This piece dresses the front of a tube amplifier and carries its volume control; 20 are made a year. Its datum is the control's axis on the outer face of the oak front wall. The wall is flat from 25 mm above the axis to 41 mm below, is 274 mm long between posts that stand 8 mm proud of it, and has an opening 30 mm wide from 15 mm above to 29 mm below. The control bears from behind with a 24 mm body, an M8 bush 12 mm long and a locating tab of 0.9 × 2.4 mm, 11.5 mm to the side and 1.5 mm high. A nameplate 148 × 31 × 1 mm, centred on the axis, and a 2 mm nut go on in front. A hand may push the knob with 50 N.

The bush decides the thickness. With 6 mm of wood, the 1 mm nameplate and the 2 mm nut, 3 mm of thread remains.

The piece is oak with its grain along the wall's, so both swell together and the glue joint stays at rest. It is 272 mm long, 1 mm clear of each post, and its face stays 2 mm behind theirs. It reaches from 24 mm above the axis, just short of the wall's rounded edge, to 36 mm below.

The 50 N push bends it over the 30 mm opening: 375 N·mm on a 30 mm strip less the 8.3 mm hole gives about 3 MPa.

The tab gets a plain 3 mm through hole, which the nameplate hides. Corners of 28 mm above and 6 mm below and a 4 mm rounded front edge are routed.

The part in FreeCAD (millimetres):

```python
"""Fascia."""

import FreeCAD as App
import Part
from FreeCAD import Vector

WIDTH = 330
POST = 28
FRONT_L = WIDTH - 2 * POST
FASCIA_L, FASCIA_T, FASCIA_BOTTOM, FASCIA_TOP = FRONT_L - 2, 6, 16, 76
FASCIA_TOP_R, FASCIA_BOTTOM_R, FASCIA_EDGE_R = 28, 6, 4
KNOB_Z = 52
POT_HOLE = 8.3
POT_TAB_X = 11.5
POT_TAB_HOLE = 3

y_min = FASCIA_BOTTOM - KNOB_Z
y_max = FASCIA_TOP - KNOB_Z

fascia = Part.makeBox(
    FASCIA_L, y_max - y_min, FASCIA_T, Vector(-FASCIA_L / 2, y_min, 0)
)


def upright_edges(shape, y):
    """Edges along Z that stand at the given y."""
    return [
        e
        for e in shape.Edges
        if abs(e.CenterOfMass.z - FASCIA_T / 2) < 0.001
        and abs(e.CenterOfMass.y - y) < 0.001
    ]


fascia = fascia.makeFillet(FASCIA_TOP_R, upright_edges(fascia, y_max))
fascia = fascia.makeFillet(FASCIA_BOTTOM_R, upright_edges(fascia, y_min))

front_edges = [e for e in fascia.Edges if abs(e.CenterOfMass.z - FASCIA_T) < 0.001]
fascia = fascia.makeFillet(FASCIA_EDGE_R, front_edges)

pot_hole = Part.makeCylinder(POT_HOLE / 2, FASCIA_T + 2, Vector(0, 0, -1))
tab_hole = Part.makeCylinder(POT_TAB_HOLE / 2, FASCIA_T + 2, Vector(POT_TAB_X, 0, -1))
fascia = fascia.cut(pot_hole).cut(tab_hole)

result = fascia
Part.show(result)
```
